Inner plate of a fishing reel's gear case. Origin: spool axis, at the face towards the gears; z points to the gears; mm.
- Centred in the frame's 48.3 bore. Round (−24, 0) the frame has a recess, 42 across at z −2.5 and 35 at its floor, z −6.
- The spool turns below: its rim, 48 across, reaches z −6.3, and its dish is 17 across at the floor, z −11.8.
- Cover bosses meet z 0; M2.5 screws at (−6, ±20.3) and (11, −16.8).
- Spool axis: bearing 11 × 5, sliding, z −10.5 to −5.5; pressed bush, 11.53 diameter, from z −4.8.
- (−24, 0): bearing 16 × 5, z −3.7 to 1.3, under a plate with two M2.5 screws 22.5 apart along y.
- (0, ±8.2): 2 mm posts; their yoke rests at z 3.5.
- A 0.8 thick slide on z 0 moves 6.4 along x; its 3.2 wide slots need guides at (13.5, ±7).
- (−12.3, −15): pressed pawl post, 4.03 diameter; pawl from z 4; spring coil, 7.9 inside, below it, anchored at (−12.6, −10.1).
- Loads: bush 420 N, drive bearing 550 N, pawl 1,250 N.
- Salt spray; 10,000 a year.

Many seats must keep their places relative to one another, so they belong in one piece. I die-cast it in A380 aluminium with the bosses cored, then machine the register, bearing seats and post holes in one set-up. Paint guards it against salt, except in the machined seats, which stay bare. Bronze and stainless steel sit in them, so they need waterproof grease at assembly.

The plate is 2 mm thick. Its edge is milled to 48.25 mm over 244°, which centres it in the frame's bore. The spool bearing's seat is 11.02 mm, so that the bearing slides. The wall round the drive bearing is 2 mm, with ears for the retaining screws.

The pawl's 1,250 N is the hardest load. Its post sits in a hole 9 mm deep, and a 6 mm wide rib ties it to the middle of the plate. The boss above is slim enough for the spring to coil round it.

The yoke posts stand in bosses that rise to z 3.5 and so stop the yoke. Two cast pegs, 3 mm across, guide the slide, and its slot ends stop against them.

The part in FreeCAD (millimetres):

```python
"""Bridge. Here z 0 is the middle of the spool; the face towards the gears, the brief's z 0, is at z 25."""

import FreeCAD as App
import Part
from FreeCAD import Vector
from math import atan2, cos, degrees, hypot, radians, sin, tan

MODULE = 0.6
GEAR_TEETH = 70
PINION_TEETH = 10
CENTRES = MODULE * (GEAR_TEETH + PINION_TEETH) / 2
DRAFT = 1.5
PLAY = 0.05
SLIP = 0.02
BORE_D = 48.3
DECK, BRIDGE_T, LOBE_R, LOBE_FLAT, REGISTER_ARC = 25, 2, 20.5, 20, 244  # over this arc its milled edge centres the gear side in the frame's bore
BEARING_D = 11
BEARING_W = 5
DRIVE_BEARING_D = 16
BEARING_LIP_D = 13.6
NEAR_BEARING, DRIVE_BEARING, RIB_START, RIB_W = 14.5, 21.3, 20, 6
HEAD_BUSH_D = 11.5
HEAD_BUSH_START = 20.2
BRIDGE_SCREWS = [(-6, 20.3), (-6, -20.3), (11, -16.8)]
RETAINER_R = 10
RETAINER_PITCH = 22.5
RETAINER_SEAT = DRIVE_BEARING + BEARING_W
POST_D = 2
POST_PITCH = 16.4
POST_START = 24
POST_PILOT_D, POST_PILOT_END = 1.85, 23  # a blind pilot hole, 1 mm deeper than the post's own
YOKE_REST = 28.5
SLIDE_T = 0.8
PEGS, PEG_D = [(13.5, -7), (13.5, 7)], 3
RATCHET_START = 29
PAWL_RADIUS = 19
PAWL_ANGLE = -52
PAWL_HUB_R = 3.6
PAWL_POST_D = 4
PAWL_COIL_R = 4.2
PAWL_LEG = 2.5
PAWL_ANCHOR_ANGLE = 145
PAWL_ANCHOR_HOLE = (1, 2.5)


def polar(r, angle, centre=(0, 0)):
    return centre[0] + r * cos(radians(angle)), centre[1] + r * sin(radians(angle))


DRIVE = (-CENTRES, 0)
POSTS = [(0, k * POST_PITCH / 2) for k in (-1, 1)]
RETAINER_SCREWS = [(-CENTRES, k * RETAINER_PITCH / 2) for k in (-1, 1)]
PAWL_PIVOT = polar(PAWL_RADIUS, PAWL_ANGLE, DRIVE)
PAWL_REACH = hypot(PAWL_COIL_R, PAWL_LEG)
PAWL_ANCHOR = polar(PAWL_REACH, PAWL_ANGLE + PAWL_ANCHOR_ANGLE, PAWL_PIVOT)


def bosses(places, d, z, height, draft):
    """Round bosses, d across at z, that widen with the draft over the height (down if negative)."""
    root = d / 2 + abs(height) * tan(radians(draft))
    cones = []
    for x, y in places:
        foot = Vector(x, y, z)
        cone = Part.makeCone(d / 2, root, abs(height), foot, Vector(0, 0, height))
        # the seam faces the middle of the bridge, where the neighbouring wall hides it
        cones.append(cone.rotated(foot, Vector(0, 0, 1), degrees(atan2(-y, -x))))
    return cones


def slot(x, y, z, length, width):
    """The outline of a slot along y, centred on x, y."""
    r = width / 2
    h = length / 2 - r
    a, b = Vector(x + r, y - h, z), Vector(x + r, y + h, z)
    c, d = Vector(x - r, y + h, z), Vector(x - r, y - h, z)
    return Part.Wire([
        Part.LineSegment(a, b).toShape(),
        Part.Arc(b, Vector(x, y + h + r, z), c).toShape(),
        Part.LineSegment(c, d).toShape(),
        Part.Arc(d, Vector(x, y - h - r, z), a).toShape(),
    ])


def rib_slots(z, inset=0):
    """The ears of the drive bearing's wall, and the rib that carries the pawl's post."""
    x, y = PAWL_PIVOT
    return [
        slot(DRIVE[0], DRIVE[1], z, RETAINER_PITCH + 5.6 - 2 * inset, 5.6 - 2 * inset),
        slot(x, y / 2, z, abs(y) + RIB_W - 2 * inset, RIB_W - 2 * inset),
    ]


back, edge, mouth = DECK - BRIDGE_T, BORE_D / 2, BEARING_D / 2

# the deck, with its lobe and its register
deck = Part.makeCylinder(edge - 0.15, BRIDGE_T, Vector(0, 0, back))
lobe = Part.makeCylinder(LOBE_R, BRIDGE_T, Vector(DRIVE[0], DRIVE[1], back))
lobe = lobe.cut(Part.makeBox(2, 20, BRIDGE_T, Vector(-CENTRES - LOBE_FLAT - 2, -10, back)))
register = Part.makeCylinder((BORE_D - PLAY) / 2, BRIDGE_T, Vector(0, 0, back), Vector(0, 0, 1), REGISTER_ARC)
register = register.rotated(Vector(0, 0, 0), Vector(0, 0, 1), -REGISTER_ARC / 2)
parts = [lobe, register]

# bosses below and above the deck
for places, d, end in (([(0, 0)], BEARING_D + 3.8, NEAR_BEARING), (POSTS, 4.5, POST_PILOT_END - 1.2)):
    parts += bosses(places, d, end, back - end, DRAFT)
for places, d, top in ((POSTS, 4.5, YOKE_REST), (PEGS, PEG_D, DECK + SLIDE_T), ([PAWL_PIVOT], 2 * PAWL_HUB_R, RATCHET_START)):
    parts += bosses(places, d, top, DECK - top, 1)

# the rib, drafted below the deck and straight above it
inset = (back - RIB_START) * tan(radians(DRAFT))
for place, r in ((DRIVE, RETAINER_R), (PAWL_PIVOT, PAWL_COIL_R)):
    parts += bosses([place], 2 * (r - inset), RIB_START, back - RIB_START, DRAFT)
    parts.append(Part.makeCylinder(r, RETAINER_SEAT - DECK, Vector(place[0], place[1], DECK)))
for foot, root in zip(rib_slots(RIB_START, inset), rib_slots(back)):
    parts.append(Part.makeLoft([foot, root], True, True))
for outline in rib_slots(DECK):
    parts.append(Part.Face(outline).extrude(Vector(0, 0, RETAINER_SEAT - DECK)))

bridge = deck.multiFuse(parts).removeSplitter()

# the lead-in for the spool's bearing
lead_in = Part.makeCone(mouth + 0.3, mouth - 0.5, 1.2, Vector(0, 0, NEAR_BEARING))
bridge = bridge.cut(lead_in)

# holes, each open to the top
for places, d, end in (([DRIVE], BEARING_LIP_D, RIB_START), (BRIDGE_SCREWS, 2.9, back),
                       ([(0, 0)], BEARING_D + SLIP, NEAR_BEARING), ([(0, 0)], HEAD_BUSH_D, HEAD_BUSH_START), ([DRIVE], DRIVE_BEARING_D, DRIVE_BEARING),
                       (POSTS, POST_D, POST_START), (POSTS, POST_PILOT_D, POST_PILOT_END), (RETAINER_SCREWS, 2.5, RIB_START), ([PAWL_PIVOT], PAWL_POST_D, RIB_START),
                       ([PAWL_ANCHOR], PAWL_ANCHOR_HOLE[0], RETAINER_SEAT - PAWL_ANCHOR_HOLE[1])):
    for x, y in places:
        bridge = bridge.cut(Part.makeCylinder(d / 2, RATCHET_START - end, Vector(x, y, end)))

result = bridge.removeSplitter()
Part.show(result)
```
